This deck ties a small tracked robot together and carries 3 kg near y −45. Datum: turntable axis on the deck's top face; x left, y rearward, z up.

- Side plates: inner faces at x ±71; M3 screws enter at y −42, 22 and 86, z −11.
- Motor brackets, on top: M3 at x ±39 and ±61.5, y −94 and −67. Motor leads drop through at y −80.5.
- Turntable posts above and lower-deck posts below share M3 points (±34, ±34). Two more lower posts, on clinched M3 studs: (±65, 103.5).
- Controller posts, clinched in, above: (±32, 46), (±32, 104). Driver posts, clinched in, below: (±23, −7), (±23, 19). A flat cable 29 wide joins the boards at y 33.5, through an opening lined with rubber edging 0.8 thick.
- Battery lead rises at (52, 101.5), in a split rubber grommet for a 13 mm hole; its 10 mm wide plug is tied down at y 77.
- Rocker switch, rim 15 x 10.5, cut-out 13.5 x 8.5, faces rearward at (5, 132), z 11. A USB plug 10.6 wide passes at x −12.

Dry rooms. 2,000 a year.

Nearly everything bolts to this piece, so one flat blank should hold all the hole positions. I laser-cut it from 2.0 mm 5052-H32, bend it and anodise it. That alloy is commonly stocked at 2.0 mm, not 1.9. If only the 24 mm strip between motor brackets and turntable posts carried the 3 kg, it would see 29.4 x 142 / 4 = 1,040 N mm, or 65 MPa. The sheet yields near 160.

The side plates' screws need threads, and 2.0 mm holds only four turns of M3. The two flanges, 17 deep, therefore have 4.2 holes for clinch nuts. Slots 2.5 wide free the ends of their bends.

The switch gets a lug bent the other way, 20 wide, which leaves 1.7 mm beside the USB plug. Its opening is 13.7 long, 0.2 over the switch's own figure, and the rim still covers it by 0.65 at each end. The battery lead's 13 mm hole opens to the rear edge through an 8 mm mouth, so the lead goes in sideways and still lies inside the outline. Ovals of 48 x 17 and 40 x 12 pass the motor leads and the board cable. The front tongue has four 3.4 holes, and six short slots lie near the middle.

Clinched posts and studs want about 6 mm from hole centre to any edge, and that places three things. The outer and inner short slots lie at x ±31 and ±15, 6.3 or more from the driver's front posts; at ±29 and ±17 the nearest would leave 4.3. The flanges end at y 95, which keeps the slots at their bends 6 from the rear studs; ending at 97 would leave 4.1. The rear edge is at y 110, 6 behind the controller's rear posts; at 109 they would have 5.

CAD program (CadQuery, mm):

```python
"""Upper deck. Lies on its top face, flanges up and the switch's lug down; so the robot's left is -x here."""

import math

import cadquery as cq

SHEET = 2.0  # 5052 is commonly stocked at this
M3 = 3
M3_HOLE = 3.4
CLINCH_HOLE = 4.2
TIE_SLOT = (4.5, 2)
MOTOR_Y = -80.5
DECK_Z, DECK_HALF, DECK_FRONT, DECK_REAR = 62.5, 71, -101, 110  # the rear edge is 6 behind the controller's clinched posts
TONGUE_HALF, TONGUE_CORNER, TONGUE_TIP = 29.5, -113.5, -118
TONGUE_HOLES = ((7.3, -110.5), (21.7, -107))
OVAL, CABLE_OVAL, CABLE_OVAL_Y = (48, 17), (40, 12), 33.5  # the second opening
LEAD_HOLE = 13
LEAD_MOUTH = 8
LEAD_NOTCH_Y = 101.5
LUG_W, LUG_H, LUG_X, LUG_Y, SWITCH_H = 20, 21, 5, 132, 13  # the main switch's lug, beside the way of a USB Micro-B plug (10.6 x 8.5)
REAR_POST = (65, 103.5)
DECK_SLOTS, DECK_SLOT = ((15, -11), (23, -18), (31, -6)), (8, 3.4)  # at least 6 from the driver's clinched posts
FLANGE_YS, FLANGE_H, FLANGE_SCREW_YS, FLANGE_SCREW_Z = (-56, 95), 17, (-42, 22, 86), 51.5  # the rear relief slots stay 6 from the studs
RELIEF = 2.5
BRACKET_SCREW_XS = (39, 61.5)
BRACKET_SCREW_PITCH = 27
POST_SQUARE = 68
CONTROLLER_HOLES = (64, 58)
CONTROLLER_Y = 75
DRIVER_HOLES = (46, 26, 6)
ROCKER_CUT = (13.7, 8.5)
XT30 = (10.2, 21, 5.2)
XT30_AT = (52, 82.5)
TIE_LOOP = (XT30[0], XT30[2] + SHEET)
SIDES = (1, -1)


def both(points):
    return [(s * x, y) for s in SIDES for x, y in points]


def corners(width, depth, y=0):
    return both([(width / 2, y - depth / 2), (width / 2, y + depth / 2)])


def tab(x, y0, y1, side, height):
    """A plain flange with its bend and rounded corners."""
    t, k = SHEET, math.sqrt(0.5)
    root = x - side * 2 * t
    return (
        cq.Workplane("XZ", origin=(0, y1, 0))
        .moveTo(root, 0)
        .threePointArc((root + side * 2 * t * k, 2 * t * (1 - k)), (x, 2 * t))
        .lineTo(x, height)
        .lineTo(x - side * t, height)
        .lineTo(x - side * t, 2 * t)
        .threePointArc((root + side * t * k, t * (2 - k)), (root, t))
        .close()
        .extrude(y1 - y0)
        .edges("|X and >Z")
        .fillet(3)
    )


POSTS = corners(POST_SQUARE, POST_SQUARE)
BRACKET_SCREWS = both([(x, MOTOR_Y + s * BRACKET_SCREW_PITCH / 2) for x in BRACKET_SCREW_XS for s in SIDES])
CONTROLLER_POSTS, DRIVER_POSTS = corners(*CONTROLLER_HOLES, CONTROLLER_Y), corners(*DRIVER_HOLES)
REAR_POSTS = both([REAR_POST])
TIE_SLOTS = [(-XT30_AT[0] + s * (TIE_LOOP[0] + TIE_SLOT[1]) / 2, XT30_AT[1] - XT30[1] / 4) for s in SIDES]

flat_half = DECK_HALF - 2 * SHEET
flange_l, flange_y = FLANGE_YS[1] - FLANGE_YS[0], sum(FLANGE_YS) / 2

plan = (
    cq.Workplane("XY")
    .moveTo(-TONGUE_HALF, TONGUE_CORNER)
    .threePointArc((0, TONGUE_TIP), (TONGUE_HALF, TONGUE_CORNER))
    .lineTo(TONGUE_HALF, DECK_FRONT)
    .lineTo(DECK_HALF, DECK_FRONT)
    .lineTo(DECK_HALF, DECK_REAR)
    .lineTo(-DECK_HALF, DECK_REAR)
    .lineTo(-DECK_HALF, DECK_FRONT)
    .lineTo(-TONGUE_HALF, DECK_FRONT)
    .close()
    .extrude(SHEET)
)
plan = plan.edges("|Z").edges(">>Y[-2]").fillet(3)
plan = plan.edges("|Z").edges("<Y or >Y").fillet(5)

lug_root = cq.Workplane("XY").box(LUG_W, LUG_Y - 2 * SHEET - DECK_REAR, SHEET, centered=(True, False, False))
plan = (
    plan.union(lug_root.translate((-LUG_X, DECK_REAR, 0)))
    .edges("|Z")
    .edges(
        cq.selectors.BoxSelector(
            (-LUG_X - LUG_W / 2 - 1, DECK_REAR - 1, -1),
            (-LUG_X + LUG_W / 2 + 1, DECK_REAR + 1, SHEET + 1),
        )
    )
    .fillet(3)
)

deck = (
    cq.Workplane("XY")
    .add(plan.val())
    .pushPoints(both([(DECK_HALF, flange_y)]))
    .rect(2 * (DECK_HALF - flat_half), flange_l)
    .cutBlind(SHEET)
    .pushPoints(both([(DECK_HALF, FLANGE_YS[0] - RELIEF / 2), (DECK_HALF, FLANGE_YS[1] + RELIEF / 2)]))
    .slot2D(4 * SHEET + 2 * RELIEF, RELIEF)
    .cutBlind(SHEET)
    .pushPoints([(0, MOTOR_Y)])
    .slot2D(*OVAL)
    .cutBlind(SHEET)
    .pushPoints([(0, CABLE_OVAL_Y)])
    .slot2D(*CABLE_OVAL)
    .cutBlind(SHEET)
    .pushPoints(both(DECK_SLOTS))
    .slot2D(*DECK_SLOT, 90)
    .cutBlind(SHEET)
    .pushPoints(both(TONGUE_HOLES) + BRACKET_SCREWS + POSTS)
    .circle(M3_HOLE / 2)
    .cutBlind(SHEET)
    .pushPoints(CONTROLLER_POSTS + DRIVER_POSTS)
    .circle(CLINCH_HOLE / 2)
    .cutBlind(SHEET)
    .pushPoints(REAR_POSTS)
    .circle(M3 / 2)
    .cutBlind(SHEET)
    .pushPoints([(-XT30_AT[0], LEAD_NOTCH_Y)])
    .circle(LEAD_HOLE / 2)
    .cutBlind(SHEET)
    .pushPoints([(-XT30_AT[0], LEAD_NOTCH_Y + LEAD_HOLE / 2)])
    .rect(LEAD_MOUTH, LEAD_HOLE)
    .cutBlind(SHEET)
    .pushPoints(TIE_SLOTS)
    .slot2D(*TIE_SLOT, 90)
    .cutBlind(SHEET)
)

lug = tab(LUG_Y, -LUG_W / 2, LUG_W / 2, 1, LUG_H)
lug_place = cq.Location(cq.Plane((-LUG_X, 0, SHEET), (0, 1, 0), (0, 0, -1)))
rocker = (
    cq.Workplane("XZ", origin=(-LUG_X, LUG_Y, SHEET - SWITCH_H))
    .rect(*ROCKER_CUT)
    .extrude(SHEET)
)
deck = deck.union(cq.Workplane(obj=lug.val().moved(lug_place))).cut(rocker)

for side in SIDES:
    deck = deck.union(tab(side * DECK_HALF, *FLANGE_YS, side, FLANGE_H))
flange_screws = (
    cq.Workplane("YZ")
    .pushPoints([(y, DECK_Z - FLANGE_SCREW_Z) for y in FLANGE_SCREW_YS])
    .circle(CLINCH_HOLE / 2)
    .extrude(DECK_HALF + SHEET, both=True)
)

result = deck.cut(flange_screws)
```
